Two equal halves close round a welding robot's hose where a corrugated conduit, 53 mm across, ends and a sleeved bundle of 34 mm goes on upward as a free, swinging loop. Taking the conduit's end on the hose's centre line as datum, two M6 screws pass through both halves 34 mm to either side and 1 mm above it, and draw them against two spacers of Ø13 whose ends stand 14 mm from the centre line. The hose pulls with up to 200 N, spatter falls on the clamp, and 600 halves are made a year.

The bore has two steps because the hose does. It is 52.5 wide for 17 mm over the conduit and 33.5 above, so each is squeezed by 0.5 mm. The halves meet face to face, which means that the bores set the squeeze and not the fitter's wrench. The shoulder between the steps, 8.5 wide inside its chamfer, stops the conduit from being drawn upward.

All of this is round, so each half is turned as a ring of Ø84 x 36 in 6061, drilled, milled down to its half and anodised. The upper mouth has a 10 mm radius, on which the loop can swing without a sharp edge. Flats milled 14 from the centre seat the spacers on one half and the screw heads on the other. Between bore and screw hole 4.5 mm of metal is left.

The part in CadQuery (millimetres):

```python
"""Clamp half. Two of these close on the hose pack. The upper mouth is rounded, and the loop swings in it.
z runs up the hose's centre line, and the conduit ends at z = 5."""

import math
import cadquery as cq

CLEARANCE = {3: 3.4, 4: 4.5, 5: 5.5, 6: 6.6, 8: 9, 10: 11, 12: 13.5, 16: 17.5}  # ISO 273 medium

HOSE_CLAMP_R, HOSE_CLAMP_SEAT = 42, 14
HOSE_CLAMP_LOW, HOSE_CLAMP_STEP, HOSE_CLAMP_HIGH = -12, 5, 24
CONDUIT_GRIP, BUNDLE_GRIP = 52.5, 33.5  # its bores: a little under the floor conduit, and under the sleeved bundle above it
HOSE_CLAMP_BOLTS = [(y, 6) for y in (-34, 34)]  # (y, z)
CLAMP_SEAT_W = 14
MOUTH_R = 10

half = (
    cq.Workplane("YZ")
    .moveTo(HOSE_CLAMP_R - 2, HOSE_CLAMP_LOW)
    .lineTo(HOSE_CLAMP_R, HOSE_CLAMP_LOW + 2)
    .lineTo(HOSE_CLAMP_R, HOSE_CLAMP_HIGH - 2)
    .lineTo(HOSE_CLAMP_R - 2, HOSE_CLAMP_HIGH)
    .lineTo(BUNDLE_GRIP / 2 + MOUTH_R, HOSE_CLAMP_HIGH)
    .threePointArc(
        (BUNDLE_GRIP / 2 + MOUTH_R * (1 - math.sqrt(0.5)), HOSE_CLAMP_HIGH - MOUTH_R * (1 - math.sqrt(0.5))),
        (BUNDLE_GRIP / 2, HOSE_CLAMP_HIGH - MOUTH_R),
    )
    .lineTo(BUNDLE_GRIP / 2, HOSE_CLAMP_STEP + 1)
    .lineTo(BUNDLE_GRIP / 2 + 1, HOSE_CLAMP_STEP)
    .lineTo(CONDUIT_GRIP / 2, HOSE_CLAMP_STEP)
    .lineTo(CONDUIT_GRIP / 2, HOSE_CLAMP_LOW + 1)
    .lineTo(CONDUIT_GRIP / 2 + 1, HOSE_CLAMP_LOW)
    .close()
    .revolve(180, (0, 0, 0), (0, -1, 0))
)

# Bolt seats
seats = (
    cq.Workplane("YZ")
    .workplane(offset=HOSE_CLAMP_SEAT)
    .pushPoints(HOSE_CLAMP_BOLTS)
    .rect(CLAMP_SEAT_W, 50)
    .extrude(HOSE_CLAMP_R)
)

# Bolt holes
holes = (
    cq.Workplane("YZ")
    .pushPoints(HOSE_CLAMP_BOLTS)
    .circle(CLEARANCE[6] / 2)
    .extrude(HOSE_CLAMP_SEAT)
)

result = half.cut(seats).cut(holes)
```
